- Axle of one planet gear in a crawler's final drive; 600 a year.
- Held in a carrier with two cheeks, 24.4 apart. The first is 7 thick with a hole of 21; the second is 6.1 thick with a hole of 16.
- It goes in from the first cheek, through the gear and two washers of 20.1 bore that already stand between the cheeks.
- The gear's needle bearing, 20 wide, has no inner ring: its needles roll on the pin at 20 diameter, h6.
- Load: 10.5 kN across the pin at stall, in the middle.
- It may not stand out of either cheek.
- Gear oil.

Needles roll straight on this pin, so its surface must be as hard as a bearing ring while its core stays tough. That means 16MnCr5, turned, case-hardened and ground.

Three steps let it go in from one side: a foot of 21.05, a raceway of 19.99 and a stub of 16.05. Foot and stub are 0.05 over their holes, for a press fit. The raceway passes the first seat without touching it, and both ends then start to press at nearly the same moment. The shoulder between raceway and stub stops on the second cheek, which sets the depth without a clip. At 37.5 long the pin ends flush with both cheeks.

Between the middles of the cheeks the span is 31 mm. With 10.5 kN spread over the bearing's 20 mm, the moment is 55 N m, or 70 MPa in the raceway. The stub's chamfer and relief groove leave 4.5 mm of it in its seat, where it presses with 5,250 / (16 x 4.5) = 73 MPa.

The relief groove lies at the shoulder, 1 wide and 0.3 deep, and is turned before hardening. Without it the corner between stub and shoulder would have to be sharp, and no grinding wheel can make it so. The radius that the wheel leaves would ride on the edge of the hole and hold the shoulder off the second cheek by up to its own size, and the foot would stand out of the first by as much. The groove's own corner may have a radius of 0.2 at most, which stays clear of the hole's edge.

CAD program (CadQuery, mm):

```python
"""Planet pin. z runs from the first cheek to the second; the first cheek's outer face lies at z = 103.5, not at 0."""

import cadquery as cq

PRESS_FIT = 0.05
RACEWAY_FIT = 0.01
SHIM_T = 1
INPUT_W = 22
GEAR_PLAY = 0.4
CARRIER_Z = 103.5
INPUT_Z = 110.5
INPUT_CAGE = (CARRIER_Z, INPUT_Z, INPUT_Z + INPUT_W + 2 * SHIM_T + GEAR_PLAY, 141)
INPUT_PIN = (21, 20, 16)
STUB_GROOVE_W = 1  # the grinding wheel runs out here, before the shoulder
STUB_GROOVE_DEEP = 0.3  # its corner at the shoulder: radius 0.2 at most


def pin_outside(pin, cage):
    """It goes in from the bottom, is pressed into both cheeks at once, and stops with its shoulder on the roof, the second cheek's inner face."""
    bottom, floor, roof, top = cage
    foot, race, stub = (pin[0] + PRESS_FIT) / 2, (pin[1] - RACEWAY_FIT) / 2, (pin[2] + PRESS_FIT) / 2
    return [(foot, bottom), (foot, floor - 1), (race, floor - 0.5), (race, roof - 0.6), (race - 0.6, roof),
            (stub - STUB_GROOVE_DEEP, roof), (stub - STUB_GROOVE_DEEP, roof + STUB_GROOVE_W - STUB_GROOVE_DEEP), (stub, roof + STUB_GROOVE_W), (stub, top - 0.6), (stub - 0.6, top)]


pin = INPUT_PIN
cage = INPUT_CAGE

result = (
    cq.Workplane("XZ")
    .polyline([(0, cage[0]), *pin_outside(pin, cage), (0, cage[-1])])
    .close()
    .revolve(360, (0, 0), (0, 1))
)
```
